One of two welding heads has to stand further out from its carriage than the other. Two of these pieces, end to end, carry its vertical slide.

Requirements:
- Each sits between two end plates 20 mm thick and 120 × 180 in size, whose inner faces are 210 mm apart.
- Four M10 screws come through each end plate, on a 70 mm square about the axis, and reach 25 mm beyond it.
- The ends must be square to the axis, since the slide's uprightness depends on them.
- Load at the carriage end: 70 kg at 990 mm and 26 kg at 545 mm, together about 0.82 kN m of bending.
- The place is indoors, with flux dust and some heat.
- Quantity: 20 a year.

A short, stiff beam with threads in its ends is what a slotted profile already is. I saw a 100 × 100 section of 6063-T6 a little too long, mill both ends to 210 mm, square to the axis within 0.05 mm, and tap its four corner ports M10, 30 mm deep, at both ends. A saw cut alone can be 0.2 mm out over the 100 mm, and one such end would tilt the slide, which is 1040 mm long, by 2 mm. There is no welding, so nothing pulls out of square.

The second moment is about 6.2 × 10⁶ mm⁴. With 0.82 kN m that gives 820 000 × 50 / 6.2 × 10⁶, or 6.6 MPa. The section is chosen for stiffness and for the spread of its ports.

The joint is the harder test. Tipping about the lower edge, the two upper screws take about 4.7 kN each. In aluminium that asks for a long thread, and 25 mm of engagement is two and a half diameters.

The core is hollow, 62 mm square with rounded corners, which saves weight where it does little for bending.

CAD program (CadQuery, mm):

```python
"""Spacer."""

import cadquery as cq

SMALL_SLOT = (10, 4, 20, 9)
SPACER_W, SPACER_L, SPACER_PORTS = 100, 210, 70


def tee_slot(mouth, lip, width, depth):
    """The section of a T-slot in a face that looks along +y."""
    half = [(mouth / 2, 0), (mouth / 2, -lip), (width / 2, -lip), (width / 2, -lip - depth)]
    return half + [(-x, y) for x, y in half[::-1]]


part = (
    cq.Workplane("XY")
    .box(SPACER_W, SPACER_W, SPACER_L, centered=(True, True, False))
    .edges("|Z")
    .fillet(3)
)

slot = (
    cq.Workplane("XY", origin=(0, SPACER_W / 2, 0))
    .polyline(tee_slot(*SMALL_SLOT))
    .close()
    .extrude(SPACER_L)
)
for turn in (0, 90, 180, 270):
    part = part.cut(slot.rotate((0, 0, 0), (0, 0, 1), turn))

bore = cq.Workplane("XY").rect(62, 62).extrude(SPACER_L).edges("|Z").fillet(20)
part = part.cut(bore)

# ports, widened at both ends
part = (
    part.cut(
        cq.Workplane("XY")
        .rarray(SPACER_PORTS, SPACER_PORTS, 2, 2)
        .circle(8.5 / 2)
        .extrude(SPACER_L)
    )
    .cut(
        cq.Workplane("XY")
        .rarray(SPACER_PORTS, SPACER_PORTS, 2, 2)
        .circle(10 / 2)
        .extrude(30)
    )
    .cut(
        cq.Workplane("XY", origin=(0, 0, SPACER_L))
        .rarray(SPACER_PORTS, SPACER_PORTS, 2, 2)
        .circle(10 / 2)
        .extrude(-30)
    )
)

result = part
```
